- Closes an oil-filled gear room in the side of a robot's wrist.
- Datum: the first of two gear axes, with u towards the second, at u = 128 mm; all from the floor of the recess that takes the cover.
- Recess: 4 mm deep, with straight sides and round ends of radius 54 mm about the two axes.
- Room beneath: the same form with radius 41 mm. Shaft ends stop 1 mm below the recess's floor.
- A 2 mm O-ring lies in a groove in that floor, along radius 43.5 mm, and needs a flat face above it.
- M4 threads at (−27.5, ±39.3), (64, ±48) and (155.5, ±39.3) mm.
- Nothing may stand out of the wrist's side, where it can catch on work.
- Splashed oil, no pressure.
- 1,000 a year; removed for service.

Nothing may project on either side: the wrist must stay smooth outside, and shaft ends lie 1 mm below. That makes the cover a plain flat plate.

It is laser cut from 5052-H32 sheet, 4 mm thick, which fills the recess flush. The outline is 0.3 mm smaller than the recess all round, so a painted cover still drops in. A plain plate couldn't be lifted out for service: it lies flush, and a gap of 0.3 mm lets no tool under it. So it has two M4 threads right through, at (−49, 0) and (177, 0) mm, tapped after painting. Two of its own screws, turned into them, push on the recess's floor outside the O-ring and raise the plate.

Six countersunk M4 screws keep the heads level with the surface. The countersinks are 9 mm across and 2.25 mm deep, which leaves 1.75 mm of straight hole, and 1.2 mm of metal outside each head. The screws pull the plate down metal to metal, so the groove alone sets the O-ring's squeeze. They are up to 92 mm apart; whether the plate stays tight between them is for a leak test to show.

The holes are countersunk in a jig, then the plate is tumbled and painted.

CAD program (FreeCAD, mm):

```python
"""Near cover."""

import math
import FreeCAD as App
import Part
from FreeCAD import Vector


def polar(radius, angle, centre=(0, 0)):
    return centre[0] + radius * math.cos(math.radians(angle)), centre[1] + radius * math.sin(math.radians(angle))


HAND_APEX = 128
NEAR_COVER_T = 4
NEAR_RECESS_R = 54
NEAR_SCREW_R = 48
NEAR_COVER_HOLES = [polar(NEAR_SCREW_R, way * angle, (HAND_APEX * k / 2, 0)) for k, angle in enumerate((125, 90, 55)) for way in (-1, 1)]
NEAR_COVER_JACKS = [(-49, 0), (HAND_APEX + 49, 0)]  # two of the cover's own screws, turned into these, raise it from its recess


def outline(r):
    return Part.Face(Part.Wire([
        Part.LineSegment(Vector(0, -r, 0), Vector(HAND_APEX, -r, 0)).toShape(),
        Part.Arc(Vector(HAND_APEX, -r, 0), Vector(HAND_APEX + r, 0, 0), Vector(HAND_APEX, r, 0)).toShape(),
        Part.LineSegment(Vector(HAND_APEX, r, 0), Vector(0, r, 0)).toShape(),
        Part.Arc(Vector(0, r, 0), Vector(-r, 0, 0), Vector(0, -r, 0)).toShape(),
    ]))


def sunk(d, head, depth):
    """Tool for a countersunk through hole, with the face of the metal at z = 0."""
    profile = [
        (0, 0.5),
        (head / 2 + 0.5, 0.5),
        (d / 2, (d - head) / 2),
        (d / 2, -depth - 1),
        (0, -depth - 1),
        (0, 0.5),
    ]
    half = Part.Face(Part.makePolygon([Vector(x, 0, z) for x, z in profile]))
    return half.revolve(Vector(0, 0, 0), Vector(0, 0, 1), 360)


lid = outline(NEAR_RECESS_R - 0.3).extrude(Vector(0, 0, NEAR_COVER_T))

screw = sunk(4.5, 9, NEAR_COVER_T)
for x, y in NEAR_COVER_HOLES:
    lid = lid.cut(screw.translated(Vector(x, y, NEAR_COVER_T)))

for x, y in NEAR_COVER_JACKS:
    lid = lid.cut(Part.makeCylinder(4 / 2, NEAR_COVER_T + 2, Vector(x, y, -1)))

result = lid
Part.show(result)
```
